It closes the back of a fan's motor pod. Datum: the fan's axis and the pod's rear edge; depths are backward, sides as seen from the front.

- Pod: 41.4 mm outside radius. A lip, 38.9 to 39.95 mm radius, stands out 1.4 mm.
- Two 6 mm posts for 3 mm screws (heads 5.3 mm) end at depth 3, on 33 mm radius, upper left and lower right at 45°.
- The circuit board's back is at depth 4.6; its tallest part reaches 11.8. A lamp sits 6 mm above the axis.
- An 8 mm button points straight up at depth 8.6. Its 10 mm flange, 1 mm thick, lies inside the wall, up to 38.35 mm above the axis, and keeps it in. A tongue of the pod, 13 mm wide, reaches to the button's middle and holds half of its hole.
- A USB-C plug enters from the left, up to 32 mm from the axis. Its grip is 12.35 mm high and fills depths 3 to 9.5.
- The 3 W motor needs cooling air.
- Depth limit 25 mm, so that the head can tilt.
- 200,000 a year.

The tallest part on the board reaches 11.8 mm, but the button's flange goes deeper, to 8.6 + 5 = 13.6 mm. A cup 16 mm deep with a 2 mm floor clears them by 2.2 and 0.4 mm and stays well inside the limit. I mould it in ABS in a plain two-plate tool, and shape every opening so that it can be drawn along the axis.

The plug's recess is therefore open to the back as well as the side. It is 14 mm wide and has its own walls. The button's hole is shared with the pod: a notch 13.5 mm wide takes the tongue, and the half hole below it traps the button without a slide.

The rim has a rebate that fits over the pod's lip with 0.35 mm to spare, which guides the cover on and hides the joint. The screws centre it, with 0.1 mm of play all round in their 3.2 mm holes. Two screws sit in deep wells with a 2 mm seat on the posts. Seven slots, 22 × 2 mm, give about 300 mm² for cooling air and are too narrow for a finger. A 2 mm hole shows the lamp. The outer edge is rounded by 2.5 mm.

CAD program (FreeCAD, mm):

```python
"""Cover. Closes the back of the pod.

The fan's axis is z, and the pod's rear edge lies at z = -40 (POD_BACK); depths run from there toward -z.
+y is up, and -x is the left as seen from the front.
"""

import FreeCAD as App
import Part
from FreeCAD import Vector
from math import atan2, cos, degrees, radians, sin, tan

DRAFT = 0.6
RIB = 1.3
CLEAR_D = 3.2
WELL_D = 6.2
POD_R = 41.5
POD_WALL = 2
POD_IN, POD_BACK, POST_Z, COVER_Z = 38.9, -40, -43, -56
POD_LIP_T, POD_LIP_H, POD_LIP_GAP = 1.05, 1.4, 0.35  # the cover fits over this lip
COVER_VENTS = 7
BOARD_T = 1.6
PORT_X = 32
COVER_PCD, COVER_ANGLES = 66, (135, 315)
LAMP_Y = 6
STEM_Z = 4
BUTTON_D = 8
BUTTON_Z, TONGUE_W, TONGUE_PLAY = POST_Z - BOARD_T - STEM_Z, 13, 0.25  # half of its hole is in a tongue of the pod, half in the cover
PORT_W, PORT_Z, PORT_TOP, PORT_WALL = 14, -42.7, -48.4, 1.5  # takes the 12.35 x 6.5 grip of a USB-C plug; with one 30 long, the head still tilts freely


def polar(r, angle):
    return r * cos(radians(angle)), r * sin(radians(angle))


def rib(a, b, base, top, width=RIB):
    """A drafted rib from a to b, which rises or hangs from base to top."""
    a, b = Vector(*a, 0), Vector(*b, 0)
    middle, way = (a + b) * 0.5, b - a
    x, z, height = way.Length / 2, width / 2, abs(top - base)
    inset = height * tan(radians(DRAFT))
    solid = Part.makeWedge(-x, 0, -z, inset - z, inset - x, x, height, z, z - inset, x - inset)
    turn = App.Rotation(degrees(atan2(way.y, way.x)), 0, 90 if top > base else -90)
    solid.Placement = App.Placement(Vector(middle.x, middle.y, base), turn)
    return solid


COVER_SCREWS = [polar(COVER_PCD / 2, a) for a in COVER_ANGLES]


def button_hole():
    return Part.makeCylinder(BUTTON_D / 2 + 0.4, 6, Vector(0, POD_IN - 2, BUTTON_Z), Vector(0, 1, 0))


def tongue_room(play):
    """Bounds the pod's tongue; with play, it is the notch in the cover."""
    return rib((0, POD_IN - 3), (0, POD_R + 2), POD_BACK, BUTTON_Z - play, TONGUE_W + 2 * play)


def usb_port():
    """The recess for the plug's grip. It points to the left, along x, and is open to the side and the back."""
    return rib((-PORT_X, 0), (-POD_R - 1, 0), COVER_Z, PORT_Z, PORT_W)


def usb_window():
    """Opens the end of that recess for the socket and the board's edge."""
    return rib((-PORT_X - 0.4, 0), (2 * PORT_WALL - PORT_X, 0), POD_BACK, PORT_TOP, PORT_W + 3 * PORT_WALL)


def vent(x, y, length, width):
    """A slot along y through the cover's floor, centred on x, y."""
    r, half = width / 2, (length - width) / 2
    right, left = x + r, x - r
    low, high = y - half, y + half
    outline = Part.Wire([
        Part.LineSegment(Vector(right, low, COVER_Z), Vector(right, high, COVER_Z)).toShape(),
        Part.Arc(Vector(right, high, COVER_Z), Vector(x, high + r, COVER_Z), Vector(left, high, COVER_Z)).toShape(),
        Part.LineSegment(Vector(left, high, COVER_Z), Vector(left, low, COVER_Z)).toShape(),
        Part.Arc(Vector(left, low, COVER_Z), Vector(x, low - r, COVER_Z), Vector(right, low, COVER_Z)).toShape(),
    ])
    return Part.Face(outline).extrude(Vector(0, 0, POD_WALL))


outer, floor = POD_R - 0.1, COVER_Z + POD_WALL
rebate, step = POD_IN + POD_LIP_T + POD_LIP_GAP, POD_BACK - POD_LIP_H - 0.1

profile = [
    (0, COVER_Z),
    (outer - 0.25, COVER_Z),
    (outer, POD_BACK),
    (rebate, POD_BACK),
    (rebate - 0.05, step),
    (outer - POD_WALL - 0.2, step),
    (outer - POD_WALL - 0.4, floor),
    (0, floor),
    (0, COVER_Z),
]
cover = Part.Face(Part.makePolygon([Vector(x, 0, z) for x, z in profile]))
cover = cover.revolve(Vector(0, 0, 0), Vector(0, 0, 1), 360)
for z, radius in ((COVER_Z, 2.5), (floor, 0.7)):
    edges = [e for e in cover.Edges if isinstance(e.Curve, Part.Circle) and abs(e.CenterOfMass.z - z) < 0.01]
    cover = cover.makeFillet(radius, edges)

for x, y in COVER_SCREWS:
    post = Part.makeCone(WELL_D / 2 + 1.6, WELL_D / 2 + 1.4, POST_Z - floor, Vector(x, y, floor))
    well = Part.makeCone(WELL_D / 2 + 0.2, WELL_D / 2, POST_Z - POD_WALL - COVER_Z, Vector(x, y, COVER_Z))
    clearance = Part.makeCylinder(CLEAR_D / 2, POD_WALL, Vector(x, y, POST_Z - POD_WALL))
    cover = cover.fuse(post).cut(clearance).cut(well)

lamp = Part.makeCylinder(1, POD_WALL, Vector(0, LAMP_Y, COVER_Z))
cover = cover.cut(lamp)
for i in range(COVER_VENTS):
    cover = cover.cut(vent(5 * (i - (COVER_VENTS - 1) / 2), -17, 22, 2))

cover = cover.fuse(rib((PORT_WALL - PORT_X, 0), (1.5 - POD_R, 0), floor, step, PORT_W + 2 * PORT_WALL)).removeSplitter()
for room in (usb_port(), usb_window(), tongue_room(TONGUE_PLAY), button_hole()):
    cover = cover.cut(room)

result = cover.removeSplitter()
Part.show(result)
```
